Fourteen magnets spin round the stator of a drone motor, and this ring holds them and closes their magnetic circuit. Measured down from the shoulder of the cap it hangs on, the cap's spigot is 26.04 mm in diameter and 1.4 mm deep, and the shoulder reaches out to 28 mm diameter. The magnets are 12 mm long, 1.5 mm thick and about 4 mm wide, from 1.4 to 13.4 mm down, with their backs at 12.97 mm radius; they put about 0.96 T into a 0.47 mm air gap. A fixed flange lies 15.3 mm down. The ring turns at up to 13,600 rpm in outdoor air, and 120,000 are needed a year.

Half of each magnet's flux turns sideways through the ring to its neighbour. That is 2 mm × 0.96 T, or about 1.9 T in a wall 1 mm thick. Mild steel carries this just short of saturation. A wall of 0.8 mm would need 2.4 T, so flux would leak outside.

The ring is therefore S235, 28 mm outside and 26 mm inside. It is turned from tube, which wastes little metal, and painted against rust.

The bore gives a 0.04 mm press on the cap's spigot and leaves 0.03 mm behind the magnets for glue. One bore serves both, so cap and magnets share an axis.

At 14.6 mm long, the ring covers the magnets' lower ends by 1.2 mm and stays 0.7 mm clear of the flange. A 0.3 mm chamfer inside the top edge leads the cap in, and another breaks the lower outer edge.

CAD program (CadQuery, mm):

```python
"""Flux ring, from its lower end up; the cap's shoulder rests on its top, at z = 14.6."""

import cadquery as cq

BELL_D, RING_BORE_D = 28, 26
RING_H = 14.6
LEAD_IN = 0.3


def turned(profile):
    """A round piece, from its half section as (radius, z) points in the XZ plane."""
    return cq.Workplane("XZ").polyline(profile).close().revolve(360, (0, 0), (0, 1))


outer, inner, lead = BELL_D / 2, RING_BORE_D / 2, LEAD_IN
flux = turned([(inner, 0), (outer - lead, 0), (outer, lead), (outer, RING_H), (inner + lead, RING_H), (inner, RING_H - lead)])

result = flux
```
